- Last tube of a robot arm, between the wrist's output ring and the tool flange.
- Datum: ring's face at z = 0, tool toward +z, camera at 0°.
- Ring: 70 mm outside, socket 62 × 10.8 mm deep. Six radial M3 screws at z = −5.75, from 30°; 3 mm keyway at 0°.
- Tool flange: lands at z = 37, with a 64 mm pilot 3 mm long. Four M3 screws enter 7 mm on a 54 mm circle, from 22.5°; 3 mm slots at 90° and 180°.
- Light on a 64 mm seat, z = 30 to 34; lead at 48°.
- Camera bracket: foot 23 × 26 mm on a flat 32 mm from the axis, centred at z = 16.5; M3 screws at ±8.5 mm across, 8 mm cable way.
- M8 sockets with 10 mm hexagons at 95° and 145°, button at −55°, all at z = 19, nuts inside.
- A 50 mm circuit board stands inside.
- Load: 54 Nm about the axis or across it.
- 1,000 a year.

Nearly every feature is a concentric seat or a hole in the wall, so I turn the shell from 6061-T6 and mill the rest. The bore is 52 mm, which passes the 50 mm board and leaves a 9 mm wall for threads and pockets.

At the nose the bore narrows to 48 mm. The M3 threads on the 54 mm circle would break into a 52 mm bore.

Screws alone should not carry the twist. Two 3 mm dowels in the nose take 54 / (2 × 0.027) = 1000 N each. On 4 mm of depth that is 83 MPa in the aluminium, which it bears well.

The sockets sit in hexagon pockets 10.4 mm across flats, so they cannot turn while their nuts are tightened from inside. Three flats milled along the bore give those nuts a level seat. The bracket's foot is let into a pocket up to 3 mm deep, which holds it square. The spigot is 61.96 mm across, with a 5 mm wall for the radial threads.

CAD program (build123d, mm):

```python
"""End shell."""

from dataclasses import dataclass
from math import cos, radians, sin
from build123d import *

INCH = 25.4
LEAD_IN = 0.5
FIT = 0.02  # play of a pilot or a bonded seat, a side
SPIGOT_FIT = 0.02  # play of a spigot between two links, a side, turned to H7/g6
PITCH = {2: 0.4, 2.5: 0.45, 3: 0.5, 4: 0.7, 5: 0.8, 6: 1, 8: 1.25}
RIM = 1.5  # the bright rim beside each seam band
BAND_THICK, BAND_TIGHT = 0.8, 0.3
RUN_GAP = 0.5


@dataclass(frozen=True)
class Collar:
    """Where two links meet: a keyed spigot in a socket, and radial screws under a seam band. The faces are dry, and hold 1200 N at an M4 and 650 N at an M3."""

    r: float
    screw: int
    count: int
    band = property(lambda c: 2.5 * c.screw + 1)
    band_radii = property(lambda c: (c.r - BAND_THICK - BAND_TIGHT, c.r + 0.1))
    length = property(lambda c: RIM + c.band + RUN_GAP)
    spigot_r = property(lambda c: c.r - 2.5 - c.screw / 2)
    bore_r = property(lambda c: c.spigot_r - 2 - c.screw)
    head_r = property(lambda c: c.r - BAND_THICK - 0.1)
    screw_length = property(lambda c: 2 * c.screw + 2)


TOOL_COLLAR = Collar(35, 3, 6)
LIGHT_Z = 30
LIGHT_WIDTH = 3.8
NOSE_R = 32
NOSE_END = 37
END_SCREW_R = 27
NOSE_BORE_R, NOSE_LIP_Z = 24, 26
END_DOWEL = 3
END_DOWEL_DEPTH = 4
PORT_Z = 19
PORT_SEAT = 31.5
PORT_SPOT = 12.7
PORT_HEX = 10
PORT_THREAD = 8
PORT_PLAY = 0.2
PORT_FLAT = 26.3
PORT_FLAT_WIDTH = 12
PORT_FLAT_R = 5 / 32 * INCH
PORT_TURNS = {"Digital socket": 95, "Analogue socket": 145, "Free button": -55}
LIGHT_LEAD_TURN = 48
POD_OFFSET, POD_SEAM = 61, 28  # clear of a tool 77 across
NECK_WIDTH = 26
NECK_LENGTH = 23
NECK_FLOOR = 32
NECK_BORE = 8
NECK_SCREW_Y = 8.5
NECK_TAIL_R, NECK_NOSE_R = 10, 2.5


def half_section(*points):
    """A closed outline of (radius, z), to be revolved about z. A list among the points is a smooth curve."""
    runs = [p if isinstance(p, list) else [p] for p in points]
    with BuildSketch(Plane.XZ) as sketch:
        with BuildLine():
            for run, following in zip(runs, runs[1:] + runs[:1]):
                if len(run) > 1:
                    Spline(*run)
                Line(run[-1], following[0])
        make_face()
    return sketch.sketch


def ring(inner_r, outer_r, z0, z1):
    return half_section((inner_r, z0), (outer_r, z0), (outer_r, z1), (inner_r, z1))


def chamfered(*corners):
    """Corners (radius, z); a third number breaks that corner by a chamfer."""
    points = []
    for before, corner, after in zip(corners[-1:] + corners[:-1], corners, corners[1:] + corners[:1]):
        here = Vector(corner[:2])
        ends = [here + (Vector(p[:2]) - here).normalized() * corner[2] for p in (before, after)] if corner[2:] else [here]
        points += [(p.X, p.Y) for p in ends]
    return points


def circle(r, count, turn=0):
    return [(r * cos(radians(turn + 360 * k / count)), r * sin(radians(turn + 360 * k / count))) for k in range(count)]


def on_face(points, z, flip=False):
    return [Pos(x, y, z) * Rot(180 * flip, 0, 0) for x, y in points]


def radial(turn, r, z):
    """A place on a cylinder, with its z pointing outward."""
    return Rot(0, 0, turn) * Pos(r, 0, z) * Rot(0, 90, 0)


def tap_drill(d):
    return d - PITCH[d]


def tapped_hole(d, depth):
    """A blind thread below z = 0, with the drill's run-out and point."""
    r, drilled = tap_drill(d) / 2, depth + 2 * PITCH[d]
    with BuildPart() as hole:
        revolve(half_section((0, 0), (d / 2, 0), (d / 2, -depth), (r, -depth), (r, -drilled), (0, -drilled - 0.6 * r)))
    return hole.part


def reamed_hole(d, depth):
    """A blind dowel hole, drilled 1 deeper."""
    r = d / 2 - 0.1
    with BuildPart() as hole:
        revolve(half_section((0, 0), (d / 2, 0), (d / 2, -depth), (r, -depth), (r, -depth - 1), (0, -depth - 1 - 0.6 * r)))
    return hole.part


def plain_hole(d, depth, above=0):
    with BuildPart() as hole:
        revolve(ring(0, d / 2, -depth, above))
    return hole.part


def cut(cutter, places):
    add([place * cutter for place in places], mode=Mode.SUBTRACT)


def collar_screws(c, place):
    """The heads of a collar's screws. place: the spigot's shoulder, with z along the spigot and x toward its key."""
    return [place * radial(360 * (k + 0.5) / c.count, c.head_r, RIM + c.band / 2) for k in range(c.count)]


def collar_key(c, place):
    return place * radial(0, c.spigot_r, RIM + c.screw / 2 + 1)


def cut_spigot_threads(c, place):
    cut(plain_hole(c.screw, c.screw_length + 1), [*collar_screws(c, place), collar_key(c, place)])


def spigot_corners(c):
    return (c.spigot_r - SPIGOT_FIT, 0), (c.spigot_r - SPIGOT_FIT, c.length - LEAD_IN), (c.spigot_r - SPIGOT_FIT - LEAD_IN, c.length)


FLIP = Rot(180, 0, 0)
END_SCREWS, END_DOWELS = circle(END_SCREW_R, 4, 22.5), circle(END_SCREW_R, 4, 90)[:2]
PORTS = {name: radial(turn, PORT_SEAT, PORT_Z) for name, turn in PORT_TURNS.items()}
LIGHT_LEAD = radial(LIGHT_LEAD_TURN, NOSE_R, LIGHT_Z + LIGHT_WIDTH / 2)  # the lead passes in a shrink sleeve
POD = Pos(POD_OFFSET, 0, POD_SEAM)
NECK = Pos(NECK_FLOOR - POD_OFFSET, 0, -NECK_LENGTH / 2) * Rot(0, 90, 0)
NECK_SCREWS = ((0, NECK_SCREW_Y), (0, -NECK_SCREW_Y))


def far_end(points, length):
    return [(r, length - z) for r, z in points]


def neck_outline(grow=0):
    """The camera bracket's footprint: round toward the wrist, nearly square toward the work."""
    with BuildSketch() as outline:
        Rectangle(NECK_LENGTH + 2 * grow, NECK_WIDTH + 2 * grow)
        fillet(outline.vertices().group_by(Axis.X)[-1], NECK_TAIL_R + grow)
        fillet(outline.vertices().group_by(Axis.X)[0], NECK_NOSE_R + grow)
    return outline.sketch


def end_shell_section():
    c = TOOL_COLLAR
    return chamfered((c.bore_r, -c.length, LEAD_IN), *far_end(spigot_corners(c), 0)[::-1], (c.r, 0), (c.r, LIGHT_Z), (NOSE_R - FIT, LIGHT_Z),
                     (NOSE_R - FIT, NOSE_END, 0.3), (NOSE_BORE_R, NOSE_END, 0.3), (NOSE_BORE_R, NOSE_LIP_Z), (c.bore_r, NOSE_LIP_Z))


def port_pocket():
    """Keeps a socket's hexagon from turning."""
    with BuildSketch() as pocket:
        RegularPolygon(PORT_HEX / 2 + PORT_PLAY, 6, major_radius=False, rotation=30)
        fillet(pocket.vertices(), 1.3)
    return pocket.sketch


with BuildPart() as shell:
    revolve(half_section(*end_shell_section()))
    extrude(POD * NECK * neck_outline(0.1), 5, mode=Mode.SUBTRACT)
    cut(plain_hole(NECK_BORE, 8), [POD * NECK])
    cut(plain_hole(3, 9), [POD * NECK * p for p in on_face(NECK_SCREWS, 0)])
    *sockets, button = PORTS.values()
    for socket in sockets:
        extrude(socket * port_pocket(), 5, mode=Mode.SUBTRACT)
    cut(plain_hole(PORT_SPOT, 0, 5), [button])
    cut(plain_hole(PORT_THREAD + 0.2, 7), PORTS.values())
    with BuildSketch(Plane.XY.offset(NOSE_LIP_Z - RUN_GAP)):
        with Locations([Rot(0, 0, turn) * Pos(PORT_FLAT - PORT_FLAT_R, 0) for turn in PORT_TURNS.values()]):
            SlotCenterToCenter(PORT_FLAT_WIDTH, 2 * PORT_FLAT_R, rotation=90)
    extrude(amount=-NOSE_END, mode=Mode.SUBTRACT)
    cut(plain_hole(3, 9), [LIGHT_LEAD])
    cut(tapped_hole(3, 8), on_face(END_SCREWS, NOSE_END))
    cut(reamed_hole(END_DOWEL, END_DOWEL_DEPTH), on_face(END_DOWELS, NOSE_END))
    cut_spigot_threads(TOOL_COLLAR, FLIP)

result = shell.part
```
